Steel coils must not be marked by the cradle that carries them. This piece covers one sloping steel plate, 690 mm up the slope, 2,160 mm across and 15 mm thick, tilted at 21 degrees.

The plate has M10 threads in two rows, 87 and 627 mm from its lower edge, at 0, ±505 and ±1,010 mm across. The screws are countersunk, 20 mm long, with 22.4 mm heads. Below the plate a 12 mm thick strip covers the valley; its edge is 65 mm from the cradle's middle, and the plate's foot is at 102 mm, measured at its underside, which is level there with the strip's.

A 1,800 mm coil presses with 131 kN at rest, and up to 247 kN in an end-stop blow, along a line 247 mm up the plate. Coils are oily, and the crane may set them down a little off line. It wears and must be replaceable on site. Yearly quantity: 80.

Oil rules out natural rubber, so the liner is NBR. It is cut from 12 mm sheet, then drilled and countersunk; no mould is needed.

At 738 × 2,180 mm it overhangs the steel on every side: 28 mm at the foot, 20 at the top and 10 at each end. A coil set down off line therefore meets rubber before a plate edge. The foot comes to about 2 mm from the valley strip.

Ten 11 mm holes match the plate's threads. Their 90 degree countersinks open to 30.4 mm, so the 22.4 mm heads lie 4 mm below the surface. The rubber can lose a third of its thickness before the heads are flush.

The 1,800 mm coil lands 275 mm from the liner's lower edge. The screw rows are at 115 and 655 mm, so its line of contact passes between them. Screws also let a new liner be fixed on site.

CAD program (OpenSCAD, mm):

```openscad
// Liner.

$fn = 96;

CRADLE_W = 2180;
LINER_T = 12;
LINER_L = 738;
LINER_ROWS = [115, 655];  // its screws, from its lower edge
LINER_PITCH = 505;        // and across
SUNK_HEAD = 22.4;
LINER_SINK = 4;  // ISO 10642 M10 heads lie so far under the rubber's face
CLEAR_M10 = 11;  // ISO 273 medium

LINER_HOLES = [for (x = LINER_ROWS, i = [-2:2]) [x, i * LINER_PITCH]];

eps = 0.01;

// Through hole with a 90 degree countersink, its mouth at z = 0
module countersink_hole(r, sink_r, depth) {
    sink_h = sink_r - r;
    rotate_extrude()
        polygon([
            [0, -depth - eps],
            [r, -depth - eps],
            [r, -sink_h],
            [sink_r + eps, eps],
            [0, eps]
        ]);
}

module liner() {
    difference() {
        translate([0, -CRADLE_W / 2, 0])
            cube([LINER_L, CRADLE_W, LINER_T]);
        for (p = LINER_HOLES)
            translate([p[0], p[1], LINER_T])
                countersink_hole(CLEAR_M10 / 2, SUNK_HEAD / 2 + LINER_SINK, LINER_T);
    }
}

liner();
```
